When the safety valve of a 3 kW steam autoclave lifts at 0.24 MPa, its steam at about 138 °C has to be led down behind the chamber and let out under the machine, away from people and wiring. Measured from the valve's upright axis and from the floor, the valve's outlet is a compression socket for 12 mm tube that points left at 746 mm height, with its mouth 26 mm and its bottom 17 mm from the axis; the tube leaves through a slot 28 mm long and 16 mm wide in the base, centred 85 mm to the left in line with the outlet, where the base's underside is 99 mm up. We build 1,500 machines a year, and the tube is fitted after the valve.

The valve's socket sets the outside at 12 mm. I use 304 tube with a 1 mm wall, which leaves a 10 mm bore. In steady blowing the heaters make 3,000 / 2,150 = 1.4 g/s of steam. At 0.6 kg/m³ through 78.5 mm² that is about 30 m/s, so the tube hardly holds the valve back.

One 90° bend of 24 mm radius joins a short level leg to a long drop. The level leg keeps 30 mm straight outside the socket, so the compression nut can slide back.

The drop stands 80 mm from the valve's axis, 5 mm nearer than the slot's middle. That leaves room to hold the tube 12 mm further out, then slide its end 9 mm into the socket. It ends 45 mm above the floor and 54 mm below the base, so the steam comes out under the machine and not inside it.

The model, in build123d:

```python
"""Relief tube, as it stands in the machine.

z = 0 is the floor. The valve's upright axis is at x = 0, y = 216, as y is measured backward from the chamber's axis.
"""

from build123d import *

RELIEF_X = -80
RELIEF_Y = 216
RELIEF_Z = 690
RELIEF_D = 12
RELIEF_END = 45
ELBOW_H = 28
OUTLET_H = 28
VENT_BEND = 24
VENT_IN = -17
CUT = Mode.SUBTRACT
OUTLET_Z = RELIEF_Z + ELBOW_H + OUTLET_H
RELIEF_PATH = [(VENT_IN, RELIEF_Y, OUTLET_Z), (RELIEF_X, RELIEF_Y, OUTLET_Z), (RELIEF_X, RELIEF_Y, RELIEF_END)]
points = RELIEF_PATH
radius = VENT_BEND
d = RELIEF_D
bore = RELIEF_D - 2

with BuildPart() as part:
    with BuildLine() as path:
        FilletPolyline(*points, radius=radius)
    with BuildSketch(Plane(points[0], z_dir=Vector(points[1]) - Vector(points[0]))):
        Circle(d / 2)
        if bore:
            Circle(bore / 2, mode=CUT)
    sweep(path=path.wire())

result = part.part
```
